Design the tray under a drone that carries its payload and two camera heads; 50 a year. Datum: middle of the top face, x lengthwise.

- It hangs on four vertical 8 mm tubes at (+-90, +-37), ending at z -3.
- A 57 mm exhaust duct passes down through the centre.
- Payload: 1.25 kg, with 4 g landings. It uses four M3 screws on 160 x 60, or four removable 8 mm tubes. Those lie on lines from (+-90, +-37, -4), outward at 45 degrees in plan and 36 off vertical.
- Camera heads, 65 g each, centre at x +-50. Each hangs on four 8 mm dampers at 42 x 36, seated at z -5, with 3 mm M2 studs.
- Two M3 stop screws per head, at (18.7, -29.5) and (-18.7, 29.5) from its centre, seat at z -11.
- Three 1 mm wires per head pass at (+-7, 38), and so must the five-pole Pico-Clasp plug on their end.

Everything here hangs from four tubes, so the tray is a light ribbed plate with bosses where loads enter. Sintered PA12 makes the slanted sockets without tooling.

The plate is 201 x 90 mm and 5 deep, but only a 1.5 mm skin between 2 mm ribs. Ribs run through the damper rows, and a rim stiffens the 59 mm duct hole. Upright sockets stand 10 mm above the top and grip 13 mm of tube. A 4 g landing puts 49 N of payload on 1,300 mm2 of bond, about 0.04 MPa.

The payload screws get 8 mm bosses that reach z -7, with brass inserts, because threads in nylon wear out with repeated changes. The slanted sockets are 18 mm deep. Each has an M3 screw across it, so payload tubes are removed without breaking glue. The stop screws have 9 mm bosses down to z -11. The wires pass through 9.5 mm holes.

The part in build123d (millimetres):

```python
"""Tray. Origin: middle of the top face."""

from math import cos, radians, sin
from build123d import *

SOCKET_BORE, LEAD_IN = 8.4, 0.5  # 0.2 all round an 8 mm tube: the upright tubes are bonded in a jig, and the glue takes up the print's scatter; the payload's tubes slide in without glue
LARGE_WASHER_D = 9
FAN_D = 57
CRADLE_L = 201
CRADLE_W = 90
POST_X = 90
POST_Y = 37
POST_Z = 93
POST_SOCKET_D = 15
GIMBAL_LEAD_X = 7
GIMBAL_PLUG_WAY = (9.5, 5)
TRAY_Z, TRAY_T, TRAY_SKIN, TRAY_RIM, TRAY_SOCKET_H = 96, 5, 1.5, 2, 10
STUB_Z, STUB_L, STUB_LEAN, STUB_DEPTH = -4, 26, 36, 18  # four free sockets for a payload's tubes
STUB_PIN_AT, STUB_PIN_SEAT, STUB_PIN_L = 17, 10.3, 16  # an M3 screw goes across each socket and its tube, from below
PAYLOAD_GRID = (160, 60)
PAYLOAD_BOSS_D = 8
PAYLOAD_BOSS_H = 7
TRAY_LEAD_Y, TRAY_INSERT_DEPTH = 38, 3.8
GIMBALS = {"front camera": (50, 0, 48), "rear camera": (-50, -88, 53)}  # place along the tray, heading, tilt down
DAMPER_D, DAMPER_H, DAMPER_GRID = 8, 7, (42, 36)
BASE_T = 3
SNUBBERS = [(18.7, -29.5), (-18.7, 29.5)]
DAMPER_TRAVEL = 1
BASE_Z = TRAY_Z - TRAY_T - DAMPER_H - BASE_T
DRIVER_W = 48
M3_CLEAR = 3.4
INSERT_DEPTH = 5.2
UP, DOWN = (Align.CENTER, Align.CENTER, Align.MIN), (Align.CENTER, Align.CENTER, Align.MAX)
Z = Vector(0, 0, 1)
CORNERS = [(1, -1), (1, 1), (-1, 1), (-1, -1)]


def rod(start, way, d, length, mode=Mode.ADD):
    """A round boss or hole that runs from start along way."""
    with Locations(Plane(start, z_dir=way)):
        Cylinder(d / 2, length, align=UP, mode=mode)


def hole(start, way, d, depth):
    rod(start, way, d, depth, Mode.SUBTRACT)


def socket(mouth, way, depth, d=SOCKET_BORE, lead_in=LEAD_IN, mode=Mode.SUBTRACT):
    """A bore with a lead-in chamfer."""
    bore = Solid.make_cylinder(d / 2, depth) + Solid.make_cone(d / 2 + lead_in, d / 2, lead_in)
    with Locations(Plane(mouth, z_dir=way)):
        add(bore, mode=mode)


def stub_axis(x, y):
    """Root and way of the payload socket at a corner."""
    return Vector(x * POST_X, y * POST_Y, STUB_Z), Vector(x, y, 0).normalized() * sin(radians(STUB_LEAN)) - Z * cos(radians(STUB_LEAN))


def stub_pin(x, y):
    """The seat of the screw that goes across that socket, and the way out of it."""
    root, way = stub_axis(x, y)
    out = -Vector(x, y, 0).normalized() * cos(radians(STUB_LEAN)) - Z * sin(radians(STUB_LEAN))
    return root + way * STUB_PIN_AT + out * STUB_PIN_SEAT, out


def tray_sockets():
    stubs = [stub_axis(x, y) for x, y in CORNERS]
    return ([(Vector(root.X, root.Y, TRAY_SOCKET_H), -Z, TRAY_Z + TRAY_SOCKET_H - POST_Z) for root, _ in stubs]
            + [(root + way * STUB_L, -way, STUB_DEPTH) for root, way in stubs])


def damper_places():
    return [(at + x * DAMPER_GRID[0] / 2, y * DAMPER_GRID[1] / 2) for at, _, _ in GIMBALS.values() for x, y in CORNERS]


SNUBBER_Z = BASE_Z + BASE_T + DAMPER_TRAVEL - TRAY_Z  # the bosses' ends
SNUBBER_PLACES = [(at + x, y) for at, _, _ in GIMBALS.values() for x, y in SNUBBERS]

with BuildPart() as tray:
    with BuildSketch():
        RectangleRounded(CRADLE_L, CRADLE_W, 2)
    extrude(amount=-TRAY_T)
    with BuildSketch(Plane.XY.offset(-TRAY_T)):  # pockets between the ribs
        Rectangle(CRADLE_L - 2 * TRAY_RIM, CRADLE_W - 2 * TRAY_RIM)
        Circle(FAN_D / 2 + 1 + TRAY_RIM, mode=Mode.SUBTRACT)
        with GridLocations(0, DRIVER_W + 10, 1, 2):
            Rectangle(CRADLE_L, TRAY_RIM, mode=Mode.SUBTRACT)
        with Locations(*[(x, 0) for x in sorted({x for x, _ in damper_places()})]):
            Rectangle(TRAY_RIM, CRADLE_W, mode=Mode.SUBTRACT)
        with Locations(*damper_places()):
            Circle(DAMPER_D / 2, mode=Mode.SUBTRACT)
        with GridLocations(2 * POST_X + 2, 2 * POST_Y, 2, 2):
            Rectangle(22, 18, mode=Mode.SUBTRACT)
    extrude(amount=TRAY_T - TRAY_SKIN, mode=Mode.SUBTRACT)
    for x, y in CORNERS:
        root, way = stub_axis(x, y)
        with BuildPart():
            rod(root - way * 5, way, POST_SOCKET_D, STUB_L + 5)
            split(bisect_by=Plane.XY.offset(-TRAY_SKIN), keep=Keep.BOTTOM)
        rod((root.X, root.Y, 0), Z, POST_SOCKET_D, TRAY_SOCKET_H)
        seat, out = stub_pin(x, y)
        rod(seat, -out, PAYLOAD_BOSS_D, STUB_PIN_SEAT)
        hole(seat, -out, 4, INSERT_DEPTH)
        hole(seat, -out, M3_CLEAR, STUB_PIN_L + 0.5)
    with GridLocations(*PAYLOAD_GRID, 2, 2):
        Cylinder(PAYLOAD_BOSS_D / 2, PAYLOAD_BOSS_H, align=DOWN)
        hole((0, 0, -PAYLOAD_BOSS_H), Z, 4, INSERT_DEPTH)
    with Locations(*SNUBBER_PLACES):
        Cylinder(LARGE_WASHER_D / 2, -SNUBBER_Z, align=DOWN)
        hole((0, 0, SNUBBER_Z), Z, 4, INSERT_DEPTH)
    for bore in tray_sockets():
        socket(*bore)
    socket((0, 0, 0), -Z, TRAY_T, FAN_D + 2)
    with Locations(*damper_places()):
        hole((0, 0, -TRAY_T), Z, 3, TRAY_INSERT_DEPTH)
    with GridLocations(2 * GIMBAL_LEAD_X, 0, 2, 1):
        hole((0, TRAY_LEAD_Y, 0), -Z, GIMBAL_PLUG_WAY[0], TRAY_SKIN)

result = tray.part
```
